- Seals a cover to the open end of a camera head's aluminium frame, outdoors, to IP54.
- Datum: the frame's underside and its upright centreline.
- The end face is a rectangular ring, 176 mm wide and 150 mm high, with corners of 7 mm radius outside and 2 mm inside. Its sides are 12 mm wide, the floor 10 mm and the roof 6 mm.
- Four M4 screws, 82 mm to either side, 26 and 118 mm up. Each passes a metal spacer of 6 mm diameter that stops the cover 2 mm from the frame.
- The cover comes off for service and must seal again afterwards.
- Both ends of the frame need one: 200 a year.

The roof is the narrow place: only 6 mm of metal to seal on. I therefore use the whole end face and give the ring the frame's own outline, which also makes it easy to place by eye when it is bonded on.

The material is closed-cell foam, 3 mm thick. The spacers leave 2 mm, so it is squeezed by a third. That takes up unevenness of cover and frame with little force between the screws, and the foam can't be crushed by an overtightened one.

Four 6 mm holes hold the spacers. In the 12 mm sides they leave 3 mm of foam to either side, so the ring is nowhere broken. A laser cuts the ring from sheet without a tool.

CAD program (CadQuery, mm):

```python
"""Head gasket, flat in XY: the frame's underside is at y = 774, its upright centreline at x = 0."""

import cadquery as cq

HEAD_W = 88
HEAD_Z = (774, 924)
HEAD_WALL = 12
HEAD_FLOOR = 10
HEAD_ROOF = 6
COVER_SCREWS = (82, 800, 892)
HEAD_FOAM = (3, 2)
HEAD_IN = HEAD_W - HEAD_WALL
COVER_BOLTS = [(s * COVER_SCREWS[0], z) for s in (-1, 1) for z in COVER_SCREWS[1:]]


def make_head_gasket():
    """Bonded on the frame's whole end face; a spacer at each screw stops the cover."""
    low, high = HEAD_Z
    thickness = HEAD_FOAM[0]
    opening = (
        cq.Workplane("XY", origin=(0, (low + HEAD_FLOOR + high - HEAD_ROOF) / 2, 0))
        .rect(2 * HEAD_IN, high - low - HEAD_FLOOR - HEAD_ROOF)
        .extrude(thickness)
        .edges("|Z")
        .fillet(2)
    )
    holes = cq.Workplane("XY").pushPoints(COVER_BOLTS).circle(3).extrude(thickness)
    return (
        cq.Workplane("XY", origin=(0, (low + high) / 2, 0))
        .rect(2 * HEAD_W, high - low)
        .extrude(thickness)
        .edges("|Z")
        .fillet(7)
        .cut(opening)
        .cut(holes)
    )


result = make_head_gasket()
```
